Each switch has two of these, left and right, so 600,000 are needed a year; each takes up to 100 mA at 5 V from a sliding wiper to a hole in the circuit board. Measured from the rotor's axis, the wiper's two contact points run at 2.5 and 3.1 mm radius, 8.6° apart, at rest within 4.7° of a line 54° from straight down, and up to 3° beyond; the next output's contact begins 24° from that rest line, and the two points together must leave one contact before either touches the next. The hole is 0.9 mm wide, 3.81 mm to the side and centred 0.1 mm behind the contact floor, in a 1.6 mm board whose top is 5.12 mm below the axis, with 2 mm free beneath; the plastic body that is moulded round the piece ends 5.0 mm below the axis, and the board is soldered and washed.

Small currents at a seldom-moved contact call for gold, here on phosphor bronze. The piece is flat, 0.2 mm thick, and is stamped as one lead of a frame that holds it in place until the plastic is moulded round it.

The contact face is 24° wide. At the end of travel a point stands up to 4.7 + 3 = 7.7° from the middle, still well inside the 12° half-width. The gap to the next contact is then 12°, wider than the points' 8.6°, so the circuit opens first.

From the face the metal runs down to a 1.3 mm wide shoulder, 0.5 mm inside the body's edge. There it steps in to the pin, and the step anchors it in the plastic against pulling. The 0.5 x 0.2 mm pin has a diagonal of 0.54 mm, so it drops freely into the hole, and it ends 1.7 mm below the board. Corners inside the plastic are rounded by 0.13 mm.

CAD program (FreeCAD, mm):

```python
"""Outer terminal."""

import FreeCAD as App
import Part
from FreeCAD import Vector
from math import cos, radians, sin

side = 10
step = 36
pitch = 2.54
pin_w = 0.5
pin_t = 0.2
pin_l = 3.4
outer_place = 1.5
contact_in, contact_out, contact_angle = 2.1, 3.4, 24
shoulder_w, shoulder_y, blank_r = 1.3, -4.5, 0.13  # anchors the pin in the plastic
tip_y = -side / 2 - pin_l


def polar(r, angle):
    return Vector(r * cos(radians(angle)), r * sin(radians(angle)), 0)


def terminal_outline(place):
    """Contact pad, anchor and pin of one output."""
    x, first, last = place * pitch, place * step - contact_angle / 2 - 90, place * step + contact_angle / 2 - 90
    half_pin = [(shoulder_w / 2, shoulder_y), (pin_w / 2, shoulder_y), (pin_w / 2, tip_y)]
    return [polar(contact_out, last), polar(contact_in, last), polar(contact_in, first), polar(contact_out, first),
            *[Vector(x - u, y, 0) for u, y in half_pin], *[Vector(x + u, y, 0) for u, y in reversed(half_pin)]]


place = outer_place

points = terminal_outline(place)
blank = Part.Face(Part.makePolygon(points + points[:1])).extrude(Vector(0, 0, -pin_t))

# all corners but the two at the pin tip
corners = [e for e in blank.Edges
           if abs(e.tangentAt(e.FirstParameter).z) > 0.9 and e.CenterOfMass.y > tip_y + 0.01]
terminal = blank.makeFillet(blank_r, corners)

result = terminal
Part.show(result)
```
